First gear of a small robot's wheel drive. It sits on a brushed motor's steel shaft, 2 mm across and knurled, and must never slip or work loose.

It drives a moulded nylon wheel of 53 teeth: module 0.5, 20 degree pressure angle, profile shift -0.3, teeth thinned by 0.05 mm. The centres are 17 mm apart and the ratio is to be 3.53 to 1. Measured from the inner face of the motor's mounting plate, the wheel's teeth lie between 0.4 and 3.4 mm; you have 6 mm of depth there before the case.

The motor runs at up to 8,500 rpm in grease, in both directions. The worst torque is about 20 mN m, when a knock at the tyre comes back through the gears. We need 6,000 a year.

53 / 3.53 gives 15 teeth. The tooth load is small: 20 mN m at a 3.75 mm pitch radius is 5.3 N. The grip on the shaft and the wear at 8,500 rpm matter more. A plastic pinion would creep round the knurl and loosen, so this one is free-cutting brass, turned from bar and hobbed.

The bore is 1.95 mm, pressed over the 2 mm knurled shaft. Below the tooth roots 2.3 mm of metal remains to hold that press.

Fifteen standard teeth would be undercut at 20 degrees. A profile shift of +0.3 prevents that, thickens the roots and matches the wheel's -0.3, so the centres stay at 17 mm. The tip diameter becomes 8.8 mm. The teeth are thinned by 0.05 mm, which with the wheel's gives 0.1 mm of backlash. The pinion is 4 mm long against the wheel's 3 mm, so the whole face stays in mesh if it is pressed on a little short or far.

CAD program (build123d, mm):

```python
"""Motor pinion. z = 0 is its end away from the motor, 4.2 mm from the inner face of the mounting plate, and z points toward the motor."""

import math
from build123d import *

def step(point, length, angle):
    return point[0] + length * math.cos(math.radians(angle)), point[1] + length * math.sin(math.radians(angle))


def lean(height, angle):
    return height * math.tan(math.radians(angle))


DRAFT = 1
FLAT_PRESS = 0.08
RUN = 0.15
WHEEL_D = 72
AXLE = (0, WHEEL_D / 2)
STAGES = [(0.5, 15, 53), (0.6, 15, 45), (0.7, 15, 36), (0.8, 16, 40)]  # module, pinion, wheel: 63.6 to 1
STAGE_ANGLES = [78, 140, 218, 165]  # from each wheel toward its pinion
FACES = [3, 3.5, 4, 6.4]  # the last stages bear the 1.25 N m at which a fully laden tyre slips in a bump
PRESSURE_ANGLES, SHIFTS = [20, 20, 25, 25], [0.3, 0.3, 0, 0.2]  # each pinion is shifted out, and its wheel in
BACKLASH, GEAR_GAP, GEAR_WEB, MOTOR_PINION_L = 0.2, 0.4, 1.9, 4
SHAFTS = [AXLE]  # motor, three stepped gears, axle
for (module, pinion, wheel), angle in zip(STAGES[::-1], STAGE_ANGLES[::-1]):
    SHAFTS.insert(0, step(SHAFTS[0], module * (pinion + wheel) / 2, angle))
PLATE_W = 95
GEAR_W = [PLATE_W - sum(face + GEAR_GAP for face in FACES[:k + 1]) for k in range(4)]  # inboard face of each stage's wheel
GEAR_PIN_D = 3
AXLE_D = 6
AXLE_FLAT = 2.25
COLLAR_D = 8
CLIP_W = 77.7
CLIP_T = 0.7
BEARING_W = (89, 106)
OUTPUT_BOSS_W = BEARING_W[0] - 0.2
MOTOR_SHAFT_D = 2
PINION_BORE_D = MOTOR_SHAFT_D - 0.05  # pressed over the shaft's knurl


class Outline(BaseSketchObject):
    """A polygon; a corner (x, y, r) is rounded."""

    def __init__(self, corners, mode=Mode.ADD):
        with BuildSketch() as sketch:
            Polygon(*(c[:2] for c in corners), align=None)
            for x, y, r in (c for c in corners if len(c) == 3):
                fillet(sketch.vertices().sort_by_distance((x, y, 0))[0], r)
        super().__init__(sketch.sketch, mode=mode)


class Turned(BasePartObject):
    """A profile of (radius, z) corners revolved about z, all round or between two angles in degrees."""

    def __init__(self, profile, span=(-180, 180), mode=Mode.ADD):
        with BuildPart() as body:
            with BuildSketch(Plane.XZ.rotated((0, 0, 180 - span[1]))):
                Outline(profile)
            revolve(axis=Axis.Z, revolution_arc=span[1] - span[0])
        super().__init__(body.part, mode=mode)


class Boss(Turned):
    """A round boss or hole, d across at its root and narrowing by the draft toward its tip, whose edge r rounds."""

    def __init__(self, d, root, tip, draft=DRAFT, mode=Mode.ADD, r=0):
        edge = d / 2 - lean(abs(tip - root), draft), tip
        super().__init__([(0, root), (d / 2, root), (*edge, r) if r else edge, (0, tip)], mode=mode)


class Bore(Boss):
    """A straight hole."""

    def __init__(self, d, start, end):
        super().__init__(d, start, end, 0, Mode.SUBTRACT)


class Drafted(BasePartObject):
    """Corners or a sketch extruded from root to tip, narrowing by the draft; r rounds the tip's edges."""

    def __init__(self, outline, root, tip, draft=DRAFT, mode=Mode.ADD, r=0):
        with BuildPart() as body:
            with BuildSketch(Plane.XY.offset(root)):
                Outline(outline) if isinstance(outline, list) else add(outline)
            extrude(amount=abs(tip - root), taper=draft)
            if r:
                fillet(body.faces().sort_by(Axis.Z)[-1].edges(), r)
            if tip < root:
                mirror(about=Plane.XY.offset(root), mode=Mode.REPLACE)
        super().__init__(body.part, mode=mode)


def tip_radius(module, teeth, shift):
    return module * (teeth / 2 + 1 + shift)


def wheel_tip(stage):
    module, _, teeth = STAGES[stage]
    return tip_radius(module, teeth, -SHIFTS[stage])


def wheel_root(stage):
    return wheel_tip(stage) - 2.25 * STAGES[stage][0]


class Teeth(BaseSketchObject):
    """The pinion or the wheel of a stage: involute spur teeth with round roots, and a tooth on +x."""

    def __init__(self, stage, pinion, mode=Mode.ADD):
        module, teeth = STAGES[stage][0], STAGES[stage][1 if pinion else 2]
        pressure, shift = math.radians(PRESSURE_ANGLES[stage]), SHIFTS[stage] * (1 if pinion else -1)
        base, tip = module * teeth / 2 * math.cos(pressure), tip_radius(module, teeth, shift)
        root, foot = tip - 2.25 * module, max(tip - 2 * module, base)

        def half(radius):
            roll = math.acos(min(base / radius, 1))
            thickness = math.pi / 2 + 2 * shift * math.tan(pressure) - BACKLASH / 2
            return math.degrees(thickness / teeth + math.tan(pressure) - pressure - math.tan(roll) + roll)

        edges = []
        for k in range(teeth):
            at = lambda radius, side, ahead=0: step((0, 0), radius, 360 * (k + ahead) / teeth + side * half(radius))
            flank = foot, (foot + tip) / 2, tip
            edges += [Edge.make_three_point_arc(*(at(r, -1) for r in flank)), Edge.make_line(at(tip, -1), at(tip, 1)), Edge.make_three_point_arc(*(at(r, 1) for r in flank[::-1])),
                      Edge.make_three_point_arc(at(foot, 1), at(root, 0, 0.5), at(foot, -1, 1))]
        super().__init__(Face(Wire(edges)), mode=mode)


class FlatBore(BasePartObject):
    """The bore that is pressed over the axle and its two flats, with a lead-in at its mouth."""

    def __init__(self, mouth, end):
        lead_in = 0.3
        with BuildPart() as bore:
            for grow, tip, draft in ((0, end, 0), (lead_in, mouth + math.copysign(2 * lead_in, end - mouth), 30)):
                with BuildSketch(mode=Mode.PRIVATE) as section:
                    Circle((AXLE_D - FLAT_PRESS) / 2 + grow)
                    Rectangle(2 * (AXLE_FLAT + grow) - FLAT_PRESS, 2 * AXLE_D, mode=Mode.INTERSECT)
                Drafted(section.sketch, mouth, tip, draft)
        super().__init__(bore.part, mode=Mode.SUBTRACT)


def make_motor_pinion():
    with BuildPart() as pinion:
        with BuildSketch():
            Teeth(0, pinion=True)
            Circle(PINION_BORE_D / 2, mode=Mode.SUBTRACT)
        extrude(amount=MOTOR_PINION_L)
    return pinion.part


def stepped_gear(k):
    """The wheel of stage k above z = 0 and the pinion of the next stage below it."""
    rim, face, pinion_l = wheel_root(k) - 1.8, FACES[k], GEAR_GAP + FACES[k + 1]
    with BuildPart() as gear:
        with BuildSketch():
            Teeth(k, pinion=False)
        extrude(amount=face)
        with BuildSketch():
            Teeth(k + 1, pinion=True)
        extrude(amount=-pinion_l)
        Turned([(3.3, face), (3.5, GEAR_WEB), (rim - 0.2, GEAR_WEB), (rim, face)], mode=Mode.SUBTRACT)
        Bore(GEAR_PIN_D + RUN, -pinion_l, face)
    return gear.part


def make_first_gear():
    return stepped_gear(0)


def make_second_gear():
    return stepped_gear(1)


def make_third_gear():
    return stepped_gear(2)


def make_output_gear():
    rim, top, web = wheel_root(3) - 2.2, GEAR_W[3] + FACES[3], CLIP_W + CLIP_T
    with BuildPart() as gear:
        with BuildSketch(Plane.XY.offset(GEAR_W[3])):
            Teeth(3, pinion=False)
        extrude(amount=FACES[3])
        Boss(2 * rim, GEAR_W[3], web, 3, Mode.SUBTRACT)
        Boss(2 * rim, top, web + 2.6, 3, Mode.SUBTRACT)
        Boss(11, web, BEARING_W[0] - 0.8)
        Boss(COLLAR_D, top, OUTPUT_BOSS_W, 0)
        FlatBore(OUTPUT_BOSS_W, web)
    return gear.part


GEAR_TURNS = [0]  # each shaft's angle with its teeth in mesh
for (_, pinion, wheel), angle in zip(STAGES, STAGE_ANGLES):
    GEAR_TURNS.append(angle + (180 - (GEAR_TURNS[-1] - angle - 180) * pinion) / wheel)
pinion, first_gear, second_gear, third_gear, output_gear = make_motor_pinion(), make_first_gear(), make_second_gear(), make_third_gear(), make_output_gear()

result = make_motor_pinion()
```
